A spraying drone lands on legs that hang outboard of its arm clamps. This part carries each leg's load inward to the clamps.

Datum: the craft's centre, x out along the arm, y across it.
- Above: the frame's flat lower plate, and over it two clamps 12 mm thick, with M4 screws at x = 112 and 186, y = ±24.5.
- Below: the leg's socket, with M4 screws at (236.4, 24.3), (244.4, 10.4), (208.7, 8.3) and (216.7, -5.6); also the tank's hanger, on the clamp screws at (112, -24.5) and (186, 24.5).
- Two of the four corners are mirror images of the other two.
- The plate has a lightening opening centred on x = 142, 34 mm along the arm and 28 across.
- Hard landing: 190 N m of bending at the outer clamp screws, 270 if the craft drifts. No permanent bend.
- Outdoors, wet with farm chemicals.
- 1,200 a year.

All the screws lie in one plane, so a flat plate does the job. Turned over, it also serves the mirrored corners, which leaves one piece to stock.

Thickness comes from the drifting landing. The plate is 64 mm wide, and 55 across the outer clamp holes. At 8 mm, 270,000 / (55 x 8² / 6) = 460 MPa, under the 500 that 7075-T6 bears. At 7 mm it would be 601, and 6061 would yield at either thickness.

The opening above is repeated here, 34 by 28 mm, to save weight. It lies between the clamps, where the moment is already falling: about 171 N m at its outer edge, or at most 447 MPa on the 36 mm that remain. One outer corner is cut away where no screw needs it.

The outline is laser-cut with 6 mm corners and the 4.5 mm holes are drilled. Tumbling takes off the sharp edges, and anodising protects it from the spray.

The part in FreeCAD (millimetres):

```python
"""Leg gusset. x along the rear right arm; turned over, it serves the other hand."""

import FreeCAD as App
import Part
from FreeCAD import Vector

SIDES = (1, -1)
CLEAR = {3: 3.4, 4: 4.5, 5: 5.5, 6: 6.6}  # clearance holes
ARM_ANGLES = (45, 135, 225, 315)  # rear right, rear left, front left, front right
GUSSET_T, GUSSET_R, GUSSET_HALF, GUSSET_WINDOW = 8, (103, 251), 32, (142, 34, 28)
CLAMP_R = (112, 186)
CLAMP_T = 12
CLAMP_BOLT = 24.5
LEG_TOP = (159.5, 189, 463)
LEG_HEADING = 75
LEG_SCREWS = tuple((x, s * 8) for x in (-7, -39) for s in SIDES)


def turn(angle):
    return App.Rotation(Vector(0, 0, 1), angle)


def leg_places():
    """At the right skid's two ends: x outward along the leg in plan, z up."""
    x, y, z = LEG_TOP
    return [App.Placement(Vector(x, s * y, z), turn(s * LEG_HEADING)) for s in SIDES]


def plan(places, spots):
    points = [at.multVec(Vector(x, y, 0)) for at in places for x, y in spots]
    return [(p.x, p.y) for p in points]


def gusset_holes():
    arm = App.Placement(Vector(0, 0, 0), turn(-ARM_ANGLES[0]))
    return [(r, s * CLAMP_BOLT) for r in CLAMP_R for s in SIDES] + plan([arm * leg_places()[0]], LEG_SCREWS)


def round_corners(plate, radius):
    """Fillet the upright edges of a plate."""
    return plate.makeFillet(radius, [e for e in plate.Edges if e.BoundBox.ZLength > GUSSET_T / 2])


(r0, r1), half, (middle, length, width) = GUSSET_R, GUSSET_HALF, GUSSET_WINDOW
corners = [(r0, -half), (CLAMP_R[1] + CLAMP_T, -half), (r1, 0), (r1, half), (r0, half)]
outline = Part.makePolygon([Vector(x, y, 0) for x, y in corners + corners[:1]])
gusset = round_corners(Part.Face(outline).extrude(Vector(0, 0, GUSSET_T)), 6)

holes = [Part.makeCylinder(CLEAR[4] / 2, GUSSET_T + 2, Vector(x, y, -1)) for x, y in gusset_holes()]
window = Part.makeBox(length, width, GUSSET_T + 2, Vector(middle - length / 2, -width / 2, -1))
gusset = gusset.cut(holes + [round_corners(window, 10)])

result = gusset
Part.show(result)
```
